A toy robot's hand has a fixed thumb and one hinged block of fingers, both clamped between two palm halves. This is the upper half. Distances run from the inner face of the forearm's end wall, along the hand's centreline; heights are from the split.

- End wall: 2 mm thick, with an opening 14.2 mm wide and 8.1 mm high. The hand must not turn in it or pull out.
- Cuff: the forearm's round sleeve, 40 mm across inside at its mouth, surrounds the hand up to 7.7 mm along.
- Finger pivot: 24.7 mm along and 10.7 mm to one side; 3 mm trunnions reaching 10 mm high, on a tongue 12 mm wide and 4.2 mm thick.
- A 3 × 1 mm O-ring on each trunnion must brake the fingers enough to hold 20 g at 27 mm.
- Fingers swing 30 degrees between stops.
- Thumb: 13 mm wide, rooted 8.8 to 14.5 mm to the other side, from 15.2 mm along.
- One 2.6 mm screw from below, 8.7 mm along.
- 60,000 a year.

Holding 20 g at 27 mm takes only 5.3 N mm, so the squeezed O-rings can do it without a spring. The boss round the pivot ends 6.8 mm from the split and the tongue 6 mm, which leaves 0.8 mm for a 1 mm ring. Closing the screw sets that squeeze.

The palm is a 12 mm high ABS shell with 2 mm walls, injection moulded in a plain mould, since every seat opens at the split. Inside the cuff its rounded corners reach 19.5 mm from the centreline, which just clears. A 3.15 mm hole takes the trunnion. The slot for the tongue has flanks 30 degrees apart, which are the fingers' stops.

The thumb lies in a slot of its own shape, and ribs beside its root and hook stop it from rocking. At the wrist a tang, 14 mm wide and 8 mm high, passes the end wall. Behind this its flange is 3 mm wider on each side and 2 mm higher, and can't pull through. One boss takes the screw.

CAD program (CadQuery, mm):

```python
"""Palm top. The elbow's axis is at z = 0, and the inner face of the forearm's end wall at z = 54.3. Heights run along y, from the split.
It is drawn lying down, with the fingers at +x, the hand's z along y and its heights along z, and turned into place at the end."""

import math
import cadquery as cq

GRIP_RANGE = 30
WALL = 2
DRAFT = 0.7
PIN_DRAFT = 0.55
PLAY = 0.15
DEEP = 45  # further than any wall stands from its parting
BOSS = 5.5
PILOT = 2.1
SPIGOT = 1
WRIST_Z, TANG = 54.3, (14, 8)
PALM = ((-15, 56.8), (15, 56.8), (17.5, 66), (16, 84), (5.5, 84), (4, 72), (-6, 71), (-8, 76), (-17, 74))
PALM_HIGH, PALM_SCREW = 12, (0, 63)
KNUCKLE, KNUCKLE_D, TRUNNION, TONGUE_WIDE = (10.7, 79), 5.6, 3, 12
GRIP_RING, GRIP_SQUEEZE = (TRUNNION, 1), 0.2  # the palm screw squeezes an O-ring on each side of the knuckle
GRIP_SEAT = TONGUE_WIDE / 2 + GRIP_RING[1] - GRIP_SQUEEZE
FINGER_THICK = 4.2
THUMB = ((-14.5, 69.5), (-8.8, 69.5), (-8.8, 72.2), (-10.6, 72.2), (-10.8, 77), (-12.9, 83), (-13.2, 86), (-12.2, 89.5), (-15.6, 90.5), (-17.3, 86.5), (-17.2, 82.5), (-14.8, 76.5))
THUMB_WIDE, THUMB_RIBS = 13, (((-15.5, -5), (68.2, 70)), ((-11, -8), (71.8, 74.5)), ((-9, -6), (69, 72.5)))  # ribs seat its root and its hook: from and to in x and z
THUMB_RIB_Y = 4  # they start so far from the parting, clear of the thumb's gate


def cone(at, start, d, length, draft):
    """A round of diameter d at its foot, which swells by the draft (or narrows, if that is negative)."""
    top = d / 2 + length * math.tan(math.radians(draft))
    return cq.Solid.makeCone(d / 2, top, length, cq.Vector(*at, start))


def wedge(xs, ys, heights, draft=DRAFT):
    """A block that has its sizes at its foot, and swells by the draft on its way up."""
    wide, long, high = (b - a for a, b in (xs, ys, heights))
    swell = high * math.tan(math.radians(draft))
    return (
        cq.Workplane("XY", origin=(sum(xs) / 2, sum(ys) / 2, heights[0]))
        .rect(wide, long)
        .workplane(offset=high)
        .rect(wide + 2 * swell, long + 2 * swell)
        .loft(ruled=True)
    )


def profile(points, corner=0):
    """A polygon, with its corners rounded if a radius is given."""
    outline = cq.Wire.makePolygon([cq.Vector(*p) for p in points], close=True)
    if corner:
        face = cq.Face.makeFromWires(outline)
        outline = face.fillet2D(corner, face.Vertices()).outerWire()
    return outline


def prism(outline, start, end, draft):
    """An outline pushed up from start to end, which narrows by the draft."""
    inset = (end - start) * math.tan(math.radians(draft))
    foot = outline.moved(cq.Location((0, 0, start)))
    top = outline.offset2D(-inset, "intersection")[0].moved(cq.Location((0, 0, end)))
    return cq.Workplane(obj=cq.Solid.makeLoft([foot, top]))


tang = TANG[0] / 2
palm_outline = profile(PALM, 2.6)

palm = prism(palm_outline, 0, PALM_HIGH, 1).faces(">Z").edges().fillet(1.8)

# tang and its flange
palm = palm.union(wedge((-tang, tang), (WRIST_Z - 1, PALM[0][1] + 1), (0, TANG[1]), -DRAFT))
palm = palm.union(wedge((-tang - 3, tang + 3), (WRIST_Z - 2.2, WRIST_Z - 0.2), (0, TANG[1] + 2), -DRAFT))

# the room inside, around the screw's boss, the knuckle's seat and the thumb's ribs
room = prism(palm_outline.offset2D(-WALL)[0], -1, PALM_HIGH - WALL, 1)
room = room.union(wedge((WALL - tang, tang - WALL), (WRIST_Z - 2.2 + WALL, PALM[0][1] + 3), (-2, TANG[1] - WALL), -DRAFT))
room = room.cut(cq.Workplane(obj=cone(PALM_SCREW, -2, BOSS, DEEP, DRAFT)))
room = room.cut(cq.Workplane(obj=cone(KNUCKLE, GRIP_SEAT, 7.4, 8, DRAFT)))
for xs, zs in THUMB_RIBS:
    room = room.cut(wedge(xs, zs, (THUMB_RIB_Y, DEEP)))
palm = palm.cut(room)

# The fingers' way, whose flanks are their stops, and the thumb's seat.
w = FINGER_THICK / 2 + 0.09
way = [
    (cq.Location((*KNUCKLE, 0), (0, 0, 1), angle) * cq.Location((x, reach, 0))).toTuple()[0]
    for x, reach, angle in ((w, 0, 0), (w, 12, 0), (-w, 12, GRIP_RANGE), (-w, 0, GRIP_RANGE))
]
palm = palm.cut(prism(profile(way), -1, TONGUE_WIDE / 2 + 0.1, PIN_DRAFT))
palm = palm.cut(cq.Workplane(obj=cone(KNUCKLE, -1, KNUCKLE_D + 0.5, GRIP_SEAT + 1, -DRAFT)))
palm = palm.cut(prism(profile(THUMB, 0.45).offset2D(0.08)[0], -1, THUMB_WIDE / 2 + 0.08, 1))
palm = palm.cut(cq.Workplane("XY", origin=(*KNUCKLE, 0)).circle((TRUNNION + PLAY) / 2).extrude(PALM_HIGH - 1.5))

# The boss enters its well, which lines the halves up.
spigot = cq.Workplane("XY", origin=(*PALM_SCREW, -SPIGOT)).circle(2.6).extrude(SPIGOT + 1).faces("<Z").edges().chamfer(0.3)
palm = palm.union(spigot)

# pilot hole
r, slope, deep = PILOT / 2 + 0.03, math.tan(math.radians(PIN_DRAFT)), PALM_HIGH - WALL
pilot = (
    cq.Workplane("XZ", origin=(*PALM_SCREW, 0))
    .polyline([(0, -2), (1.4, -2), (1.4, -SPIGOT), (r, 0.4 - SPIGOT), (r - slope * (deep + 0.6), deep), (0, deep)])
    .close()
    .revolve(360, (0, 0, 0), (0, 1, 0))
)
palm = palm.cut(pilot)

# half a turn about the diagonal stands the palm up, with the fingers at -x
result = palm.rotate((0, 0, 0), (0, 1, 1), 180)
```
